The output shaft of a 6,000 rpm servo motor carries rotor, bearings and encoder. Positions x count from the motor's mounting face, rearwards.

- Output: 14 k6 x 30, smooth, M5 centre thread, shoulder at x = -0.5.
- Front bearing 20 x 42 x 12 at x = 6.5 to 18.5; its inner ring is fixed both ways. An optional lip seal runs on 20 mm in front of it.
- Rotor core: 22 mm bore, 35 long, x = 22.5 to 57.5, fitted from the rear.
- Rear bearing 12 x 32 x 10 at x = 62.5 to 72.5, pushed forwards with 50 N.
- Encoder: 1:10 cone, 10 mm at x = 79 and 10 long, drawn on by an M4 screw.
- Loads: 600 N radial at x = -15.5, 120 N axial, 4 N m peak.
- 5,000 a year.

Every diameter steps down from one collar, so the shaft can be turned from bar at both ends, in C45, and then ground between its two centre holes. These are the mouths of the M5 and M4 threads, countersunk at 60°.

The collar, 25 mm across and 4 mm wide, stops the front bearing on one side and the rotor core on the other. A snap ring in a 19 mm groove holds the bearing from the front. The core is pressed on a knurl, which carries the peak torque without a key. A 16 mm collar stops the rear bearing.

An undercut at the output shoulder lets the grinding wheel run out and a chamfered hub sit flush. It is the weakest section, at 13.4 mm: 600 N × 15 mm / 236 mm³ = 38 MPa, well within C45.

Both bearing journals are k5. The cone is ground on the same centres, so the encoder runs true with the bearings.

The optional lip seal needs a harder land than plain C45 gives. At 6,000 rpm the 20 mm land passes the lip at 6.3 m/s, which calls for 55 HRC, and untreated C45 has less than 30. For motors with the seal, the land from x = 0 to 4.5 is therefore induction-hardened before it is ground, and keeps at least 55 HRC to a depth of 0.3 mm afterwards. The snap ring's groove, 0.7 mm behind it, is turned first, and the hardness may run out there.

CAD program (FreeCAD, mm):

```python
"""Shaft, drawn along z, which is the brief's x: z = 0 is the motor's mounting face, and z runs rearwards."""

import math
import FreeCAD as App
import Part
from FreeCAD import Vector

SHEET = 0.5
END_RING_T = 2  # a ring closes each end of the stator's stack, in which the rotor core is centred
STATOR_SHEETS = 62
IRON_L = STATOR_SHEETS * SHEET
FRONT_L = 22.5
STACK_L = IRON_L + 2 * END_RING_T
STACK_X = FRONT_L
LEAD_IN, EDGE = 0.5, 0.3
FRONT_BEARING, FRONT_BEARING_X = (20, 27, 42, 12), 6.5  # bore, inner ring, outside, width
REAR_BEARING, REAR_BEARING_X = (12, 18.4, 32, 10), 62.5
FRONT_BEARING_END = FRONT_BEARING_X + FRONT_BEARING[3]
REAR_BEARING_END = REAR_BEARING_X + REAR_BEARING[3]
JOURNAL_PRESS, JOURNAL_OVER = 0.005, 1  # both journals are k5, for bearings with C3 clearance
SNAP_GROOVE_D = 19
SNAP_SLOT = 1.3
ROTOR_SHEETS = 62
ROTOR_L = ROTOR_SHEETS * SHEET
ROTOR_X = STACK_X + (STACK_L - ROTOR_L) / 2
CORE_BORE = 22
KNURL_PRESS = 0.06  # the knurl is drawn plain; its crests stand about 0.3 over the bore's size
END_PLATE_T = 2
PACK_X, PACK_L = ROTOR_X - END_PLATE_T, ROTOR_L + 2 * END_PLATE_T
SHAFT_END_D, SHAFT_END_L, SHOULDER_X = 14, 30, -0.5
TIP_X = SHOULDER_X - SHAFT_END_L
TIP_CHAMFER = 0.8
UNDERCUT_L, UNDERCUT_DEPTH, UNDERCUT_R, UNDERCUT_RAMP = 2.5, 0.3, 0.6, 15  # DIN 509 E at the shoulder
COLLAR_D, REAR_COLLAR_D = 25, 16
TAPER_D, TAPER_X, TAPER_L, TAPER = 10, 79, 10, 0.1  # the encoder's 1:10 cone
TAIL_X = TAPER_X + TAPER_L
CENTRE_THREAD, CENTRE_DEPTH, CENTRE_MOUTH = 5, 12.5, 7  # thread and depth
TAIL_THREAD, TAIL_DEPTH, TAIL_MOUTH = 4, 9, 5.5
THREAD_RUN_OUT, CENTRE_ANGLE = 3, 60


def slope(angle):
    return math.tan(math.radians(angle))


def half_section(corners):
    """A face through corners (radius, z) or (radius, z, fillet), to be revolved about z."""
    points = [Vector(c[0], 0, c[1]) for c in corners]
    spots = []
    for i, (corner, point) in enumerate(zip(corners, points)):
        if len(corner) == 2:
            spots.append([point])
            continue
        radius = corner[2]
        back = (points[i - 1] - point).normalize()
        ahead = (points[(i + 1) % len(points)] - point).normalize()
        half = back.getAngle(ahead) / 2
        reach = radius / math.tan(half)
        middle = (back + ahead).normalize() * (radius / math.sin(half) - radius)
        spots.append([point + back * reach, point + middle, point + ahead * reach])
    edges = []
    for before, after in zip(spots[-1:] + spots[:-1], spots):
        edges.append(Part.LineSegment(before[-1], after[0]).toShape())
        if len(after) == 3:
            edges.append(Part.Arc(*after).toShape())
    return Part.Face(Part.Wire(edges))


def revolved(face):
    return face.revolve(Vector(0, 0, 0), Vector(0, 0, 1), 360)


def blind_hole(d, face, depth, way=1, thread=None, thread_depth=0, mouth=None, sink=90):
    """The half section of a drilled hole with its point, from the face at z along way; tapped and countersunk if given."""
    top = (thread or d) / 2
    wall = [(mouth / 2, 0), (top, (mouth / 2 - top) / slope(sink / 2))] if mouth else [(top, 0)]
    wall += [(top, thread_depth), (d / 2, thread_depth)] if thread else []
    wall += [(d / 2, depth), (0, depth + d / 2 / slope(70)), (0, 0)]
    return half_section([(r, face + way * z) for r, z in wall])


def shaft_outline(stock=0.0):
    """Radius and station along the shaft from its tip to its tail, with that stock on the faces that are ground."""
    end, front, rear = SHAFT_END_D / 2 + stock, (FRONT_BEARING[0] + JOURNAL_PRESS) / 2 + stock, (REAR_BEARING[0] + JOURNAL_PRESS) / 2 + stock
    knurl, collar, rear_collar = (CORE_BORE + KNURL_PRESS) / 2, COLLAR_D / 2, REAR_COLLAR_D / 2
    cone, tail = TAPER_D / 2 + stock, (TAPER_D - TAPER * TAPER_L) / 2 + stock
    journal_end = REAR_BEARING_END + JOURNAL_OVER
    return [
        (SHAFT_END_D / 2 - TIP_CHAMFER, TIP_X), (end, TIP_X + TIP_CHAMFER + stock), (end, SHOULDER_X),
        (front - stock - LEAD_IN, SHOULDER_X), (front, SHOULDER_X + LEAD_IN + stock), (front, FRONT_BEARING_END),
        (collar - EDGE, FRONT_BEARING_END), (collar, FRONT_BEARING_END + EDGE), (collar, PACK_X),
        (knurl, PACK_X), (knurl, PACK_X + PACK_L), (knurl - LEAD_IN, PACK_X + PACK_L + 1), (rear_collar, PACK_X + PACK_L + 1), (rear_collar, REAR_BEARING_X),
        (rear, REAR_BEARING_X), (rear, journal_end - stock), (rear - stock - LEAD_IN, journal_end + LEAD_IN), (cone, journal_end + LEAD_IN),
        (cone, TAPER_X), (tail + TAPER / 2 * EDGE, TAIL_X - EDGE - stock), (tail - stock - EDGE, TAIL_X)]


def undercut():
    """From the shaft end down a ramp and round the root into the shoulder."""
    start, root = SHOULDER_X - UNDERCUT_L, SHAFT_END_D / 2 - UNDERCUT_DEPTH
    return [(SHAFT_END_D / 2, start), (root, start + UNDERCUT_DEPTH / slope(UNDERCUT_RAMP)), (root, SHOULDER_X, UNDERCUT_R)]


# for motors with the lip seal, the land from z = 0 to 4.5 is induction-hardened to 55 HRC before it is ground
tip, chamfer_end, _, *beyond = shaft_outline()
shaft = revolved(half_section([(0, TIP_X), tip, chamfer_end, *undercut(), *beyond, (0, TAIL_X)]))

# the snap ring's groove
groove_base = Vector(0, 0, FRONT_BEARING_X - SNAP_SLOT)
groove = Part.makeCylinder(COLLAR_D / 2, SNAP_SLOT, groove_base).cut(
    Part.makeCylinder(SNAP_GROOVE_D / 2, SNAP_SLOT, groove_base))
shaft = shaft.cut(groove)

shaft = shaft.cut(revolved(blind_hole(4.2, TIP_X, CENTRE_DEPTH + THREAD_RUN_OUT, 1, CENTRE_THREAD, CENTRE_DEPTH, CENTRE_MOUTH, CENTRE_ANGLE)))
shaft = shaft.cut(revolved(blind_hole(3.3, TAIL_X, TAIL_DEPTH + THREAD_RUN_OUT, -1, TAIL_THREAD, TAIL_DEPTH, TAIL_MOUTH, CENTRE_ANGLE)))

result = shaft
Part.show(result)
```
